The rear wheels of a rover sit on a cross beam that swings ±8° about a lengthwise axle under its middle. Design the piece that hangs the beam on that axle; two are made a year.

Datum: the axle's axis, under the beam's middle; x to the rear, y across, z up.
- Beam: underside at z 27, 60 mm wide, with two 8 mm slots along it at x ±15 that take M6 slot nuts.
- Axle: 20 mm. Thrust faces at x -22 and x 21.75.
- Two flanged composite bushes: 23 mm outside, 15 long below a 1.5 mm flange with a rounded bend.
- Stop pins, 10 mm thick, stand at y ±140. Stay within y ±125.
- Load: 232 N of weight. A kerb hits one wheel with 500 N rearward, at y 345, z -141.
- The screws must be reached from below.

The kerb decides this part. Its 500 N acts 168 mm below the beam's underside and tries to tip the hanger with 84 N·m. The thrust faces leave room for 40 mm of length beside the bush flanges, so I use that. Tipping about the edge then loads the two far M6 screws with 84 / (2 x 0.035) = 1.2 kN each.

The bushes go in from both faces, 25 mm between their middles. The same blow, 345 mm to one side of the axle and 141 below it, wrenches them with 500 N x 0.373 m = 186 N·m. That presses each with 7.5 kN, or about 25 MPa on 20 x 15 mm.

The seating face must lie parallel to the bore, so the hanger is milled from solid 6061-T6. Two ears, 12 mm thick, carry the screws at y ±70. They stand beyond the body, which is 110 mm wide, so a straight key reaches the heads from below. The whole is 160 mm across and clears the stop pins. Chamfers of 1.5 mm clear the bend of the bushes.

The model, in OpenSCAD:

```openscad
// Rear hanger. Drawn about its pivot, x across, y up and z to the rear from the front face, which is at the brief's x -20; a bush goes into each face.

$fn = 96;
eps = 0.01;

CLEARANCE_M6 = 6.6;

BEAM_W = 60;
BEAM_Z = 270;
BEAM_SCREW_X = [-BEAM_W / 4, BEAM_W / 4];
REAR_PIVOT_Z = 243;
FLANGED_BUSH_COMPOSITE_OD = 23;  // housing bore
FLANGED_BUSH_COMPOSITE_WALL = 1.5;  // wall and flange thickness
BUSH_D = FLANGED_BUSH_COMPOSITE_OD;
BUSH_FLANGE_T = FLANGED_BUSH_COMPOSITE_WALL;
HANGER_W = 120;
HANGER_T = 40;
HANGER_EAR_W = 20;
HANGER_EAR_T = 12;
HANGER_SCREW_X = (HANGER_W + HANGER_EAR_W) / 2;  // into slot nuts; a kerb pulls the two far ones with 1.2 kN each

top = BEAM_Z - REAR_PIVOT_Z;
half = HANGER_W / 2;

// Each corner is [x, y, radius].
right = [
    [half + HANGER_EAR_W, top, 0],
    [half + HANGER_EAR_W, top - HANGER_EAR_T, 2],
    [half - 5, top - HANGER_EAR_T, 9],
    [half - 5, 0, 4],
    [36, -25, 10]
];

function xy(c) = [c[0], c[1]];
function unit(v) = v / norm(v);

// The points of the arc that rounds corner c between its neighbours p and n.
function rounded(p, c, n, r) =
    let (
        u = unit(p - c),
        v = unit(n - c),
        a = acos(u * v) / 2,
        centre = c + unit(u + v) * r / sin(a),
        first = c + u * r / tan(a) - centre,
        start = atan2(first[1], first[0]),
        sweep = (180 - 2 * a) * sign(u[1] * v[0] - u[0] * v[1]),
        steps = ceil($fn * abs(sweep) / 360)
    )
    [for (i = [0 : steps])
        centre + r * [cos(start + sweep * i / steps), sin(start + sweep * i / steps)]];

// A polygon; the third number rounds that corner.
module outline(corners) {
    count = len(corners);
    polygon([
        for (i = [0 : count - 1])
            let (
                c = corners[i],
                p = corners[(i + count - 1) % count],
                n = corners[(i + 1) % count]
            )
            each (c[2] > 0 ? rounded(xy(p), xy(c), xy(n), c[2]) : [xy(c)])
    ]);
}

// The lead-in of a fitted bore, up from the face at z 0.
module lead_in(d, lead) {
    translate([0, 0, -eps])
        cylinder(h = lead + eps, r1 = d / 2 + lead + eps, r2 = d / 2);
}

difference() {
    linear_extrude(HANGER_T)
        outline(concat(
            [for (c = right) [-c[0], c[1], c[2]]],
            [for (i = [len(right) - 1 : -1 : 0]) right[i]]
        ));

    // Bush seats
    translate([0, 0, -eps])
        cylinder(h = HANGER_T + 2 * eps, d = BUSH_D);
    lead_in(BUSH_D, BUSH_FLANGE_T);  // the chamfer clears the flange's bend
    translate([0, 0, HANGER_T])
        mirror([0, 0, 1])
            lead_in(BUSH_D, BUSH_FLANGE_T);

    // Screw holes through the ears
    for (along = BEAM_SCREW_X, across = [-HANGER_SCREW_X, HANGER_SCREW_X])
        translate([across, top + eps, HANGER_T / 2 + along])
            rotate([90, 0, 0])
                cylinder(h = HANGER_EAR_T + 2 * eps, d = CLEARANCE_M6);
}
```
